A cart's push rail is held by horizontal posts, and this piece anchors one of its two outer posts to the cart's 5 mm steel top plate. The post is 20 mm in diameter and runs front to back with its axis 27.6 mm above the plate. An M8 thread crosses it, above a 9 mm hole in the plate. Measured from that bolt's line, the post ends 20 mm behind, and the rail's axis lies 69.6 mm in front. A hand may load the rail with 200 N in any direction. The rail is welded, so its posts can be half a millimetre out of place. A cover leaves 58 mm of height above the plate, and 29 mm in front of the bolt. We need 300 a year.

This is a block with two crossing holes, sawn from 30 × 40 mm steel bar to 43 mm high and welded to the plate. Steel suits the weld, and the flat bar leaves only the holes to drill, in a jig.

The post's bore is 21 mm, 1 mm over the post, to take up the rail's welding error. Its centre is 0.5 mm high: the M8 bolt, coming up through a 9 mm hole, pulls the post down onto the bottom of the bore, and its axis lands at 27.6 mm. No play is left once the bolt is tight.

The 40 mm length gives the post 20 mm of seat on each side of the bolt. The worst load is 200 N upward on the rail: it levers on the post's rear end and adds 200 × 90 / 20 = 900 N to the bolt. About 4.5 mm of steel remains beside and above the bore.

The part in FreeCAD (millimetres):

```python
"""Rail socket end."""

import math
import FreeCAD as App
import Part
from FreeCAD import Vector

PLATE = 5  # frame plates
TOP_Z = 1004
FRAME_TOP = TOP_Z + PLATE
RAIL_SOCKET = (30, 40)
SOCKET_PLAY = 1
RAIL_R = 520
RAIL_TILT = 45
WAIST_L = 40
RAIL_Y, RAIL_Z, RAIL_POST_D, RAIL_POST_ANGLE = -62, 1061, 20, 21
RAIL_SAG = RAIL_R * (1 - math.cos(math.radians(RAIL_POST_ANGLE)))
RAIL_POSTS = [(0, RAIL_Y, RAIL_Z)] + [
    (side * (WAIST_L / 2 + RAIL_R * math.sin(math.radians(RAIL_POST_ANGLE))), RAIL_Y + RAIL_SAG * math.cos(math.radians(RAIL_TILT)),
     RAIL_Z - RAIL_SAG * math.sin(math.radians(RAIL_TILT)))
    for side in (-1, 1)
]
CLEAR = {2: 2.4, 3: 3.4, 4: 4.5, 5: 5.5, 6: 6.6, 8: 9, 12: 13.5}

height = RAIL_POSTS[1][2] - FRAME_TOP

width, depth = RAIL_SOCKET
socket = Part.makeBox(width, depth, round(height) + width / 2, Vector(-width / 2, -depth / 2, 0))
socket = socket.cut(Part.makeCylinder((RAIL_POST_D + SOCKET_PLAY) / 2, depth,
                                      Vector(0, -depth / 2, height + SOCKET_PLAY / 2), Vector(0, 1, 0)))
socket = socket.cut(Part.makeCylinder(CLEAR[8] / 2, height))

result = socket
Part.show(result)
```
